- Datum: body seam on the rotor axis, z up.
- Task: carry one propeller of a toy quadcopter and turn it from a gear below.
- Bearings: two bronze bushes, 2 mm bore and 2.5 mm long, with outer faces at z = -13.4 and 14.9. Their end faces also take the thrust.
- Propeller: hexagon socket, 2.95 mm across flats at its closed end, from z = 15.1 to 22.7. An M1.6 x 5 screw comes down through it, head seat at z = 24.5.
- Gear: pressed on from below; bore 1.74 mm, from z = -19 to -13.6.
- Loads: 9 mN·m, 0.67 N of lift, up to 6,500 rpm.
- Dust and damp grass; no lubrication by the owner.
- 120,000 a year.

At 120,000 a year a shaft with a hexagon on it should be turned from 2.9 mm hexagon bar on a sliding-head lathe, so that the flats need no milling. The bar is drawn to order, about 300 kg a year. Heading from wire is out: the hexagon holds 55 mm³, which is 17.6 mm of 2 mm wire or nearly nine diameters, and two blows gather only about four and a half. Stainless steel 304 stands damp grass without plating. The journal is then ground to 1.96 mm, which gives 0.04 mm of running clearance in the bushes.

The hexagon is 2.9 mm across flats and drives the propeller directly, so the screw only holds it down. Its underside stands 0.2 mm above the upper bush. At the other end the shaft steps to a knurled 1.8 mm, a 0.06 mm press in the gear. The step stops the gear 0.2 mm below the lower bush, which then takes the lift.

Torque is no problem: 16 × 9 / (π × 1.8³) = 8 MPa in the thin end. The M1.6 thread is 4 mm deep, and the screw uses 3.2 mm of it. The drilled hole ends 2.6 mm above the journal, so the shaft is solid where it runs.

CAD program (FreeCAD, mm):

```python
"""Rotor shaft. Hexagon head for the propeller; the stepped end is knurled for the gear."""

import math
import FreeCAD as App
import Part
from FreeCAD import Vector

LEAD_IN = 0.3
GEAR_HUB_Z = -19
TUBE_Z = -13.4
TUBE_TOP = 14.9
END_PLAY = 0.2
SHAFT_D, SHAFT_END_D, SHAFT_HEX, SHAFT_TOP = 1.96, 1.8, 2.9, 22.7
HUB_SCREW_D = 1.6
HUB_SCREW_PITCH = 0.35
HUB_TAP_DEPTH = 4
HUB_DRILL_DEPTH = 5


def pin(d, root, tip):
    """A round boss, or the hole that a core pin leaves: d across, from root to tip."""
    return Part.makeCylinder(d / 2, abs(tip - root), Vector(0, 0, min(root, tip)))


neck, step = TUBE_TOP + END_PLAY, TUBE_Z - END_PLAY
corner = SHAFT_HEX / 2 / math.cos(math.radians(30))
points = [
    Vector(corner * math.cos(math.radians(a)), corner * math.sin(math.radians(a)), neck)
    for a in range(0, 360, 60)
]
head = Part.Face(Part.makePolygon(points + points[:1])).extrude(Vector(0, 0, SHAFT_TOP - neck))
shaft = head.multiFuse([
    pin(SHAFT_D, neck, step),
    pin(SHAFT_END_D, step, GEAR_HUB_Z),
]).removeSplitter()
end_edges = [e for e in shaft.Edges if abs(e.CenterOfMass.z - GEAR_HUB_Z) < 0.01]
shaft = shaft.makeChamfer(LEAD_IN, end_edges)
shaft = shaft.cut(pin(HUB_SCREW_D, SHAFT_TOP, SHAFT_TOP - HUB_TAP_DEPTH))
shaft = shaft.cut(pin(HUB_SCREW_D - HUB_SCREW_PITCH, SHAFT_TOP, SHAFT_TOP - HUB_DRILL_DEPTH))

result = shaft
Part.show(result)
```
